A servo motor's rear cap must keep out dust and water jets, also where the encoder's lead comes out. Origin: the motor's axis, y towards the lead's outlet; "below" and "above" are meant along the axis.

- Below lies a flat metal face, 60 square with 11 mm corner recesses. Steps 3.3 deep for screw heads cut it away at (±27, ±16), out to the corners, and a rim 45.7 across rises 2.5 from it into the cap's bore. Flush with the face, from y 30.2 to 46, lies a plate 2 thick that covers the lead's outlet.
- Above lies the cap, with a bore of 46 and an outlet 24 wide up to y 38, narrowing to 17.6 at y 46. The lead's channel, 7.2 wide, lies open in the outlet's face from y 35.3 to 44.6. From there to the bore a bridge covers it, glued flush into a rebate 9.4 wide. On either side of the bridge the face has a blind pocket, from x 6.2 to 10 and y 25 to 38.
- Stops hold the two faces 0.8 apart: 5.2 across at (±16, ±27) and 3.8 across at (±7.2, 41). Each large one has an M3 screw through it, each small one a 2.2 tapping screw.
- The lead, 5.5 thick, passes at (0, 41) through a 6.9 hole in the plate.
- Heat: up to about 100 °C, with some oil.

We use 30,000 a year, and fitters should handle one piece only.

Flat joint and lead entry become one rubber moulding, so there is no separate grommet to forget and no joint between the two.

The sheet is 0.6 thick, and on the cap's side a rib 1.2 wide brings it to 1. The stops end the rib's squeeze at 0.8, a fifth, however hard the screws pull. The sheet follows the square face and the outlet, and so bridges the narrow gap between face and plate.

Round the lead a collar 7.1 across reaches 2.5 down, through the plate and a little beyond. The plate's hole is 6.9, so it presses the collar on the lead.

The stops need free room: 4.1 holes at the two small ones, and notches with 0.15 of clearance at the four large ones. The notches run out to the corners, since rubber outside a screw seals nothing. Between notch and bore, 5.6 mm of land remains, and 5.0 at the steps for the screw heads. The outlet has the least: 1.4 beyond the channel's end, and 1.55 between the channel and the holes at the small stops.

A sheet 1 thick all over would not close to the stops. In rubber of 60 Shore, a land this wide needs about 5 MPa for a squeeze of a fifth. On some 1,200 mm² of the square face that is 6 kN, and four M3 screws give about 4. So only the rib is squeezed. It bears on about 250 mm², which even at 5 MPa takes 1.25 kN.

The rib rings the bore, 1 mm out from its edge, and crosses the bridge on the way. Without that crossing, water from the gap between face and plate would creep under the loose sheet into the bore. From the ring it runs along both sides of the bridge and round the channel's end, so that the bridge's seam lies inside it and the pockets outside. Between seam and pocket it has 1.5, which leaves 0.15 on either side, as much as the clearance at the stops. Over the channel's open mouth nothing squeezes the rubber, so there it stays 1 thick and is stiffer round the collar.

NBR stands the oil and costs less than fluoro-rubber. 100 °C is near its limit, so heat ageing must be tested.

CAD program (CadQuery, mm):

```python
"""Cap gasket. z = 0 is the sheet's face on the metal, and z points to the cap."""

import cadquery as cq

FRAME = 60
LOBE_X, LOBE_Y, LOBE_R = 27, 16, 3  # the screw lobes beside the recessed corners
RECESS_R = 5.75
GASKET_T = 1  # at the rib
SHEET_T, RIB_W, RIB_BORE = 0.6, 1.2, 48  # the sheet beside the rib, the rib's width, and the inside of its ring round the bore
CHANNEL_W, CHANNEL_TOP = 7.2, 44.6  # the lead's channel in the cap
SPAN_W, SPAN_END = 9.4, 35.3  # the rebate for the bridge across it
CAP_STOP_D = 5.2
PLATE_STOP_D = 3.8
STOP_ROOM = 0.15
CAP_D = 50
CAP_WALL = 2
TOWER_FOOT = (12, 30.2)
TOWER_SHOULDER = (12, 38)
TOWER_TOP = (8.8, 46)
PLATE_T, PLATE_SCREW_X, ENCODER_LEAD_Y, ENCODER_LEAD_D = 2, 7.2, 41, 5.5
HALF = FRAME / 2
SIDES = (-1, 1)
PLATE_SCREWS = [(a * PLATE_SCREW_X, ENCODER_LEAD_Y) for a in SIDES]


def mirrored(half):
    """The corners of an outline that is symmetric about its second axis."""
    return [*half, *[(-u, v) for u, v in reversed(half)]]


def body_sheet():
    """The motor's square with its corners recessed for the mounting bolts."""
    notch = 2 * (HALF - LOBE_Y - LOBE_R)
    corners = cq.Workplane("XY").rarray(FRAME, FRAME, 2, 2).rect(notch, notch).extrude(SHEET_T)
    return (
        cq.Workplane("XY")
        .rect(FRAME, FRAME)
        .extrude(SHEET_T)
        .cut(corners)
        .edges("|Z")
        .filter(lambda e: abs(abs(e.Center().x) - abs(e.Center().y)) < 0.01)
        .fillet(RECESS_R)
        .edges("|Z")
        .filter(lambda e: max(abs(e.Center().x), abs(e.Center().y)) > HALF - 0.01)
        .fillet(LOBE_R)
    )


TOWER = mirrored([(TOWER_FOOT[0], CAP_D / 2 - 4), TOWER_SHOULDER, TOWER_TOP])
COLLAR_OUT = ENCODER_LEAD_D + 1.6
RIB_X, RIB_Y = SPAN_W / 2 + STOP_ROOM, SPAN_END + STOP_ROOM  # the rib's inside, just clear of the bridge's seam
OUTLET_RIB = mirrored([(RIB_X + RIB_W, RIB_BORE / 2), (RIB_X + RIB_W, RIB_Y + RIB_W), (CHANNEL_W / 2 + RIB_W, RIB_Y + RIB_W), (CHANNEL_W / 2 + RIB_W, CHANNEL_TOP + RIB_W)])


def corner_notches():
    """Clears the gasket from round the cap's stops, out to the corners."""
    r = CAP_STOP_D / 2 + STOP_ROOM
    side = 10 + r
    shift = (10 - r) / 2
    return (
        cq.Workplane("XY")
        .rarray(2 * (LOBE_Y + shift), 2 * (LOBE_X + shift), 2, 2)
        .rect(side, side)
        .extrude(GASKET_T)
        .edges("|Z")
        .fillet(r)
    )


sheet = cq.Workplane("XY")
sheet_top = cq.Workplane("XY", origin=(0, 0, SHEET_T))

gasket = body_sheet()
gasket = gasket.union(sheet.polyline(TOWER).close().extrude(SHEET_T).edges("|Z").fillet(1.5))
gasket = gasket.union(sheet.polyline(OUTLET_RIB).close().extrude(GASKET_T))  # the rib in the outlet; it stays solid over the channel's mouth
gasket = gasket.cut(sheet_top.center(0, RIB_Y / 2).rect(2 * RIB_X, RIB_Y).extrude(GASKET_T))  # thin again over the bridge
gasket = gasket.union(sheet.circle(RIB_BORE / 2 + RIB_W).extrude(GASKET_T))  # the rib's ring round the bore, which crosses the bridge
gasket = gasket.cut(sheet_top.circle(RIB_BORE / 2).extrude(GASKET_T))
gasket = gasket.union(sheet.center(0, ENCODER_LEAD_Y).circle(COLLAR_OUT / 2).extrude(-(PLATE_T + 0.5)))  # grips the lead
gasket = gasket.cut(cq.Workplane("XY", origin=(0, ENCODER_LEAD_Y, GASKET_T)).circle(ENCODER_LEAD_D / 2).extrude(-5))
gasket = gasket.cut(sheet.circle(CAP_D / 2 - CAP_WALL).extrude(GASKET_T))
gasket = gasket.cut(sheet.pushPoints(PLATE_SCREWS).circle(PLATE_STOP_D / 2 + STOP_ROOM).extrude(GASKET_T))
gasket = gasket.cut(corner_notches())

result = gasket
```
